In a prosthetic hand a link swings on a lever to drive the thumb. This part is the permanent pivot between the two.

- Link: hard stainless strip, 1.5 mm thick, with a 4 mm eye. It must swing freely and stay on.
- Lever: hard stainless strip, 2 mm thick, with a 3 mm hole countersunk 0.5 mm on its far side.
- A fixed plate faces the lever at 2.7 mm, with the link between them. Nothing may touch it.
- Load: 190 N across the pivot at the wearer's hardest pull, through a swing of some tens of degrees.
- Grease at assembly only; sweat may reach it.
- 300 a year.

A screw or clip would be hard to fit into 2.7 mm, so this is a shoulder rivet with a thin head. The head is 5.5 mm across and 0.6 mm thick. The shoulder is 1.7 mm long, which gives the 1.5 mm link 0.2 mm of play. Together they take 2.3 mm and leave 0.4 mm to the plate.

Both strips are stainless, and a stainless pivot could gall in the eye. Phosphor bronze does not, and it is soft enough to spread. It is turned from rod.

The shoulder is 3.95 mm across; 190 N on 3.95 × 1.5 mm is 32 MPa. The shank is 2.95 mm, sheared at 28 MPa and bent at about 64 MPa by 190 N at 0.85 mm. Its end is spread into the lever's countersink and dressed flush. The step between shoulder and shank seats on the lever, so riveting cannot pinch the link.

The model, in build123d:

```python
"""Link rivet."""

from build123d import *

LEVER_T = 2
LINK_T = 1.5
PLAY = 0.1
SLIDE_FIT = 0.05
EDGE = 0.3
PIN_D = 3
PIN_HEAD_D = 5.5
PIN_HEAD_T = 0.6
RIVET_D = 4
RIVET_GRIP = LINK_T + 2 * PLAY
SINK = 0.5  # depth of the countersink that a rivet is spread into


def turned(steps, bore=0, edge=EDGE):
    """The half section of a turned piece: steps of (diameter, from, to) along z, the two ends chamfered."""
    corners = [p for d, z0, z1 in steps for p in ((d / 2, z0), (d / 2, z1))]
    (r0, z0), (r1, z1) = corners[0], corners[-1]
    corners = [(bore / 2, z0), (r0 - edge, z0), (r0, z0 + edge), *corners[1:-1], (r1, z1 - edge), (r1 - edge, z1), (bore / 2, z1)]
    return Face(Wire.make_polygon([(r, 0, z) for r, z in corners]))


def sink(centre, d, z, way):
    """The countersink that a rivet's end is spread into, in the face at z that looks that way."""
    return Solid.make_cone(d / 2 + SINK, d / 2, SINK, Plane((centre.X, centre.Y, z), z_dir=(0, 0, -way)))


LINK_RIVET = [(PIN_HEAD_D, -RIVET_GRIP - PIN_HEAD_T, -RIVET_GRIP), (RIVET_D - SLIDE_FIT, -RIVET_GRIP, 0)], PIN_D, LEVER_T


def rivet_steps(steps, d, grip, beyond=(), tail=0):
    """All the steps of a riveted piece; before it is spread, its shank is longer by the tail."""
    return [*steps, (d - SLIDE_FIT, 0, grip + tail), *((size, max(start, grip + tail), end) for size, start, end in beyond)]


def make_riveted(steps, d, grip, beyond=()):
    """Stands on its shoulder at z = 0; its shank is spread into a countersink and dressed flush."""
    with BuildPart() as rivet:
        revolve(turned(rivet_steps(steps, d, grip, beyond)), Axis.Z)
        add(sink(Vector(0, 0), d, grip, 1))
    return rivet.part


result = make_riveted(*LINK_RIVET)
```
